At -60 kPa this suction cup must hold 14.7 N straight and 7.8 N sideways on a machined aluminium face, up to 80 °C, that lies in a recess 30 mm across and varies in height by 2 mm. It pushes onto a metal spigot whose collar, 15 mm round with flats 13 mm apart, is the datum: a neck of 7.1 mm runs to 4.7 mm, then a barb of 8.7 mm that tapers to 6.4 mm at 6.5 mm. A hard ring, 13.6 mm inside, 15.2 mm outside and 2.2 mm high, is to keep the cup's neck from opening; the cup must go on and off by hand, and 3,000 are needed a year.

Silicone stays soft at 80 °C. I compression-mould it and part the mould on the lip's outer edge, clear of the sealing face.

14.7 N at -60 kPa needs a 17.7 mm circle. A 22 mm lip leaves margin and still has 4 mm a side in the recess. The bell is deep: the lip lies 6.7 mm beyond the spigot's tip, so it can give the 2 mm without the work touching metal. It thins toward a 0.6 mm lip that follows the face.

The 6.8 mm hole stretches 4 % on the neck, and a 9 mm room behind it takes the barb. The mouth starts at 8.7 mm and tapers over 1.5 mm, so the neck slides on without rolling in. The top is dished 0.5 mm: only its rim meets the collar, gives during the push and springs back.

The hard ring sits in a groove round the hole, over 3.4 mm of rubber.

The part in FreeCAD (millimetres):

```python
"""Cup."""

import math

import FreeCAD as App
import Part
from FreeCAD import Vector

BARB_D = 8.7
CUP_H, LIP_D, LIP_H, LIP_T = 13.2, 22, 0.7, 0.6
CUP_BEAD_D, CUP_BEAD_H, CUP_BEAD_R = 15.5, 2, 0.7
CUP_NECK_D, CUP_KNEE, CUP_KNEE_R = 15.1, 7.5, 3
BAND_H = 2.2
BAND_BORE = 13.6
CUP_HOLE_D, CUP_HOLE_L, CUP_MOUTH_D, CUP_HOLE_LEAD = 6.8, 4.5, BARB_D, 1.5  # as moulded: the mouth takes the barb, and the spigot stretches the hole
CUP_DISH_D, CUP_DISH = 13.6, 0.5  # only the rim meets the collar: it gives while the cup is pushed home, and springs back
CUP_ROOM_D, CUP_ROOM_CORNER, CUP_ROOM_KNEE, CUP_ROOM_R = 9, 0.3, 7.2, 4  # the thick wall under the band keeps the neck from rolling in


def half_section(outline):
    """The face that a round piece is revolved from: corners (diameter, z), or (diameter, z, radius) where rounded."""
    corners = [Vector(p[0] / 2, 0, p[1]) for p in outline]
    bends = []  # the points that the outline passes at each corner: one where sharp, three where rounded
    for i, p in enumerate(outline):
        corner = corners[i]
        if len(p) < 3:
            bends.append([corner])
            continue
        radius = p[2]
        back = (corners[i - 1] - corner).normalize()
        ahead = (corners[(i + 1) % len(corners)] - corner).normalize()
        half = back.getAngle(ahead) / 2
        setback = radius / math.tan(half)
        middle = corner + (back + ahead).normalize() * (radius / math.sin(half) - radius)
        bends.append([corner + back * setback, middle, corner + ahead * setback])
    edges = []
    for bend, following in zip(bends, bends[1:] + bends[:1]):
        if len(bend) == 3:
            edges.append(Part.Arc(*bend).toShape())
        edges.append(Part.makeLine(bend[-1], following[0]))
    return Part.Face(Part.Wire(edges))


def cup_inside():
    """From the hole's mouth to the lip: the hole for the spigot, the room for its barb, the bell."""
    return [(CUP_HOLE_D, -CUP_DISH - CUP_HOLE_LEAD), (CUP_HOLE_D, -CUP_HOLE_L),
            (CUP_ROOM_D, -CUP_HOLE_L, CUP_ROOM_CORNER), (CUP_ROOM_D, -CUP_ROOM_KNEE, CUP_ROOM_R), (LIP_D - 2 * LIP_T, -CUP_H)]


section = half_section([
    (CUP_DISH_D, 0), (CUP_DISH_D - 2 * CUP_DISH, -CUP_DISH), (CUP_MOUTH_D, -CUP_DISH), *cup_inside(),
    (LIP_D, -CUP_H, LIP_T / 2), (LIP_D, LIP_H - CUP_H, LIP_T), (CUP_NECK_D, -CUP_KNEE, CUP_KNEE_R), (CUP_NECK_D, -CUP_BEAD_H - BAND_H),
    (BAND_BORE, -CUP_BEAD_H - BAND_H), (BAND_BORE, -CUP_BEAD_H), (CUP_BEAD_D, -CUP_BEAD_H, CUP_BEAD_R / 2), (CUP_BEAD_D, 0, CUP_BEAD_R)])
cup = section.revolve(Vector(0, 0, 0), Vector(0, 0, 1), 360)

result = cup
Part.show(result)
```
